A video transmitter hangs under a quadcopter's tail on two upright plates, 20 mm apart, and this is one of them. Take the transmitter's front face and the deck's underside as datums. The transmitter is 44 mm long, its underside is 18.2 mm down, and a pad above presses the pair of plates with 30 N. The deck is 3 mm thick, with slots 3.2 mm wide for locating the plate, their straight sides at 50.7 to 53.2 and 61.7 to 65.2 mm back and their round ends beyond, and an upright M3 screw between them at 57.4. M3 cross posts lie 4 mm ahead and 21.5 down, and 56.4 back and 12.3 down; a 2.2 mm tapping screw for an antenna holder enters at 53.1 back and 20.2 down. The holder sits between the plates and reaches into each with a trap 7.2 mm wide, 2.8 to 6.8 mm down, that keeps the upright screw's nut from turning. A skid on the plate's outer face links the front post to the craft's nose, with one screw at each end. The ground is 25 mm down when the craft stands. The plates come off for service. Make 800 a year.

The transmitter needs a rail and the deck needs an upright behind it, so the plate is an L routed from 3 mm phenolic laminate.

The rail fills the height between transmitter and ground and is about 6 mm deep at mid-length and 5.2 mm at the upright. The skid can swing on its single screws, so only their grip would hold the front end up, and the rail is reckoned as a cantilever from the upright. Half the pad's force, 15 N, acts at the transmitter's middle, 28.7 mm ahead of the upright, and gives 15 × 28.7 = 431 N·mm. On 3 x 5.2 mm that is 32 MPa, about a third of the 100 MPa or so that the laminate bears. This leaves room for landings, which push the rail the other way, up against the transmitter and its pad.

Two tabs, 2.8 mm high, locate the upright in the deck without standing proud of it. Drilled reliefs at their roots let the shoulder seat flat.

A screw can't thread into the edge of a 3 mm sheet. A window 7.4 mm wide therefore takes an M3 nut under a 2 mm ledge, and a 3.2 mm slot lets the screw down to it. The nut alone would spin in the window; the antenna holder's trap, 7.2 mm wide, fills it and keeps the nut from turning. One screw pulls the plate up against the deck, and releases it there.

The part in build123d (millimetres):

```python
"""Rear cage plate. Drawn flat: x runs back, with the transmitter's front face at 37, and y runs up from the ground, with the deck's underside at 25. The video unit lies on its rail; tabs and a trapped nut hold it under the tail."""

import math
from collections import namedtuple
from build123d import *

Lobe = namedtuple("Lobe", "x y r")
DECK_T = 3
CAGE_T = 3
DECK_TOP = 28
ARM_TOP = DECK_TOP - DECK_T
M3_HOLE = 3.2
TAPPING_HOLE = 2.4
RELIEF_D, RELIEF_IN = 1.6, 0.5  # drilled into square inside corners
CORNER_R = 1.2
DECK_TAIL = 107
TAIL_SCREW_Y = 94.4
TABS = ((87.7, 90.2), (98.7, 102.2))
KEEL_R = 3.5
KEEL_POSTS = ((-23, KEEL_R), (33, KEEL_R))
TAIL_POST, HOLDER_SCREW = (93.4, 12.7), (90.1, 4.8)
NUT_WINDOW_W, NUT_LEDGE, NUT_FLOOR = 7.4, 23, 17.3
UNIT_L = 44
UNIT_Y = 59
UNIT_Z = 6.8
UNIT_FRONT = UNIT_Y - UNIT_L / 2


def outline(points):
    """A sketch through corners (x, y, radius), counter-clockwise. At a Lobe the edge wraps round that circle."""
    wraps = [(Vector(p[:2]), p.r if isinstance(p, Lobe) else 0) for p in points]
    runs = []
    for (a, ra), (b, rb) in zip(wraps, wraps[1:] + wraps[:1]):
        out = (b - a).normalized().rotate(Axis.Z, -math.degrees(math.acos((ra - rb) / (b - a).length)))
        runs.append((a + out * ra, b + out * rb))
    with BuildSketch() as sketch:
        with BuildLine():
            for (start, end), (onward, _) in zip(runs, runs[1:] + runs[:1]):
                Line(start, end)
                if (onward - end).length > 1e-6:
                    TangentArc(end, onward, tangent=end - start)
        make_face()
        for p in points:
            if not isinstance(p, Lobe) and p[2]:
                fillet(sketch.vertices().sort_by_distance((*p[:2], 0))[0], p[2])
    return sketch.sketch


(bay_end, first_back), (second_front, second_back) = TABS
edge = [Lobe(*KEEL_POSTS[1], KEEL_R), (93.5, 1.8, 5), (98, 9, 10), (101.8, 20.5, 10), (DECK_TAIL, 23.5, 0.5), (DECK_TAIL, ARM_TOP, 0), (bay_end, ARM_TOP, 0),
        (bay_end, UNIT_Z, 4), (UNIT_FRONT, UNIT_Z, 20)]
with BuildPart() as plate:
    with BuildSketch():
        add(outline(edge))
        for front, back in TABS:
            with Locations((front, ARM_TOP)):
                Rectangle(back - front, DECK_T - 0.2, align=Align.MIN)
        with Locations([(y, ARM_TOP + RELIEF_IN) for y in (first_back + RELIEF_IN, second_front - RELIEF_IN, second_back + RELIEF_IN)]):
            Circle(RELIEF_D / 2, mode=Mode.SUBTRACT)
        with Locations((TAIL_SCREW_Y, (NUT_LEDGE + NUT_FLOOR) / 2)):
            RectangleRounded(NUT_WINDOW_W, NUT_LEDGE - NUT_FLOOR, CORNER_R, mode=Mode.SUBTRACT)
        with Locations((TAIL_SCREW_Y, ARM_TOP)):
            Rectangle(M3_HOLE, 2 * DECK_T, mode=Mode.SUBTRACT)
    extrude(amount=CAGE_T)
    with Locations([(*at, CAGE_T) for at in (TAIL_POST, KEEL_POSTS[1])]):
        Hole(M3_HOLE / 2)
    with Locations((*HOLDER_SCREW, CAGE_T)):
        Hole(TAPPING_HOLE / 2)

result = plate.part
```
